- Gives a drain plug its thread at the back of a watertight steel hull.
- The wall is 3.04 mm mild steel with an 18.2 mm hole, centred 22 mm above the hull's inner floor.
- The plug is an M12 x 16 hexagon screw, put in from outside over a sealing washer 18 mm across and 1.5 mm thick. The washer needs a flat seat level with the wall's outer face.
- Inside, the floor bends up into the wall with a 4 mm radius; keep clear of it.
- The plug is taken out after wet work, often with a long spanner.
- Hull and boss are powder coated together, with the thread masked.
- 60 a year.

A 3 mm wall holds under two turns of an M12 thread, so the thread needs a body of its own. It is turned from S235 bar, which welds to the hull without trouble.

An 18 mm spigot, as long as the wall is thick, drops into the hole. It centres the boss and ends level with the outside, where the washer seats. Behind it the body grows to 28 mm, and its shoulder stops against the inside of the wall. A fillet weld round that body seals the joint and takes the spanner's torque.

The boss is 18 mm long in all and threaded right through. Under its washer the plug reaches 14.5 mm in, more than one diameter. The 14 mm radius stays 8 mm above the floor, clear of the bend.

CAD program (FreeCAD, mm):

```python
"""Drain boss."""

import FreeCAD as App
import Part
from FreeCAD import Vector

T_SHEET = 3.04
DRAIN_D = 28
DRAIN_L = 18
STANDOFF_SPIGOT = 18


def half_section(points):
    """The (radius, z) section of a round piece, to revolve about Z."""
    corners = [Vector(r, 0, z) for r, z in points]
    return Part.Face(Part.makePolygon(corners + corners[:1]))


part = half_section([(6, -T_SHEET),
                     (STANDOFF_SPIGOT / 2 - 0.5, -T_SHEET), (STANDOFF_SPIGOT / 2, -T_SHEET + 0.5),
                     (STANDOFF_SPIGOT / 2, 0), (DRAIN_D / 2, 0),
                     (DRAIN_D / 2, DRAIN_L - T_SHEET - 1), (DRAIN_D / 2 - 1, DRAIN_L - T_SHEET),
                     (6, DRAIN_L - T_SHEET)]).revolve(Vector(0, 0, 0), Vector(0, 0, 1), 360)

result = part
Part.show(result)
```
